- Sits under the end bolt of a sprocket shaft and presses the sprocket's hub against the shaft's shoulder.
- Datum: the hub's outer face.
- Hub: C45 steel, bored 30 mm, its edge broken to 31. One 8 mm keyway reaches 18.3 mm from the axis.
- Shaft: ends 1 mm below the face, so it gives no support.
- Bolt: M10, head 16 across flats, tightened to 25 kN.
- Recesses for the hub's other screws begin at a diameter of 51.
- Outdoors, with mud and water.
- 400 needed a year.

The washer is a small bridge: the bolt presses near its middle and only the hub's rim holds it up. An ordinary M10 washer would drop into the 30 mm bore.

At 34 mm outside it rests on a ring from 31 to 34, about 140 mm² without the keyway. The pressure is 25,000/140 = 180 MPa, which C45 bears.

Thickness decides the rest. The load is carried from a radius of about 6.8 to 16.3, which bends the ring with 25,000 × 9.5/2π = 37,800 N mm. At 6 mm thick the stress is 37,800/(11.5 × 6²/6) = 550 MPa. Mild steel would dish, so I take quenched and tempered 42CrMo4, good for about 750.

It is turned from bar, drilled 11 mm for the bolt, chamfered 0.5 on the outer edge and zinc plated.

The model, in FreeCAD:

```python
"""Large washer. It spans the bore of the sprocket's hub, and clamps the hub against the shaft's shoulder."""

import FreeCAD as App
import Part
from FreeCAD import Vector

END_WASHER_BORE, END_WASHER_D, END_WASHER_T = 11, 34, 6


def section(*corners):
    """The half section of a round piece through (diameter, z); a third number chamfers that corner."""
    points = []
    for before, here, after in zip(corners[-1:] + corners[:-1], corners, corners[1:] + corners[:1]):
        at, edge = Vector(here[0] / 2, 0, here[1]), here[2] if len(here) > 2 else 0
        if edge > 0:
            points += [at + (Vector(p[0] / 2, 0, p[1]) - at).normalize() * edge for p in (before, after)]
        else:
            points.append(at)
    return Part.Face(Part.makePolygon(points + points[:1]))


washer = section((END_WASHER_BORE, 0), (END_WASHER_D, 0), (END_WASHER_D, END_WASHER_T, 0.5), (END_WASHER_BORE, END_WASHER_T)).revolve(Vector(0, 0, 0), Vector(0, 0, 1), 360)

result = washer
Part.show(result)
```
